This cap passes a finger's push to a small switch and glows from lamps beneath it. Take heights from the underside of the deck. The deck is 2.5 mm thick there, with a 15.6 mm bore; on it stands a trim ring with a 15.4 mm bore, and the surrounding glass ends at 4.5 mm. The switch's plunger is 3.5 mm across with its tip at −2.1 mm, moves 0.25 mm and needs 1.6 N. The switch's body, 6 mm square, ends at −3.6 mm. The cap must neither fall out nor hold the switch down. Indoor use, damp wiping, 50,000 a year.

Light has to come through, so the cap is moulded in translucent PC, with a top 1.5 mm thick.

It is 15 mm across, 0.2 mm clear of the ring all round, and ends flush with the glass at 4.5 mm. A flange of 17.8 mm under the deck keeps it in. The flange lies 0.35 mm below the deck at rest; without that play, tolerances could press the cap down and keep the switch closed.

A middle post rests on the plunger. Its socket, 3.8 mm wide and 0.8 mm deep, centres the cap on the plunger and still leaves 0.45 mm above the switch's body when pressed. What stands under the top should be no more than 0.9 mm thick, 60% of the top, or it sinks the visible face. A post of 6.3 mm with a core of 2.5 mm, narrow enough to rest on the plunger, would have a wall of 1.9 mm at its root. So the core is as wide as the socket and the post 5.3 mm at its root, which leaves a wall of 0.8 mm, and two crossed ribs in the core, ending at −2.1 mm, rest on the plunger. They are 0.6 mm thick, and 0.8 mm from corner to corner where they cross; ribs of 0.8 mm would make that 1.1 mm. The gate is on the flange, out of sight.

CAD program (FreeCAD, mm):

```python
"""Home button. Heights are from the floor; the underside of the deck lies at 73.5."""

import math
import FreeCAD as App
import Part
from FreeCAD import Vector

DRAFT = 0.6
RUNNING = 0.15  # play of a moulded bore on its pin
DECK_Z = 78
CEILING_Z = 73.5
HOME_D = 19
RING_W = 1.8
KEY_BOARD_Z = 64.8
CAP_PLAY = 0.35
BOARD_T = 1.6
TACT_H = 5


def lean(height):
    """How far a drafted wall leans over that height."""
    return height * math.tan(math.radians(DRAFT))


def cone(r1, r2, start, end, rounding=0):
    """A cone about z, r1 at the start and r2 at the end, whose upper rim may be rounded."""
    solid = Part.makeCone(r1, r2, end - start, Vector(0, 0, start))
    if rounding:
        rim = [e for e in solid.Edges if abs(e.CenterOfMass.z - end) < 1e-4]
        solid = solid.makeFillet(rounding, rim)
    return solid


CAP_FLANGE_Z = (CEILING_Z - CAP_PLAY - 1.2, CEILING_Z - CAP_PLAY)
d = HOME_D

r, seat, (low, high) = d / 2 - RING_W - 0.2, KEY_BOARD_Z + BOARD_T + TACT_H, CAP_FLANGE_Z
under, tip = DECK_Z - 1.5, seat - 0.8

flange = Part.makeCylinder(r + 1.4, high - low, Vector(0, 0, low))
cap = cone(r, r - 0.05, high, DECK_Z, 0.6).fuse(flange)
cap = cap.cut(cone(r - 1.3, r - 1.35, low, under, 0.4))

# the post is a thin tube, so that it doesn't sink the visible top
cap = cap.fuse(cone(5.2 / 2, 5.2 / 2 + lean(under - tip), tip, under))
bore, lead = 3.5 / 2 + RUNNING, 0.2
cap = cap.cut(cone(bore + lead, bore, tip, tip + lead))
cap = cap.cut(cone(bore, bore - lean(under - tip), tip + lead, under))

# crossed ribs in its core rest on the plunger; they end within the tube's wall and the cap's top
half, top = 0.3, DECK_Z - 1
foot = half - lean(top - seat)
section = Part.makePolygon([
    Vector(-foot, 2.2, seat),
    Vector(foot, 2.2, seat),
    Vector(half, 2.2, top),
    Vector(-half, 2.2, top),
    Vector(-foot, 2.2, seat),
])
rib = Part.Face(section).extrude(Vector(0, -4.4, 0))
cross = rib.fuse(rib.rotated(Vector(0, 0, 0), Vector(0, 0, 1), 90))
cap = cap.fuse(cross).removeSplitter()

result = cap
Part.show(result)
```
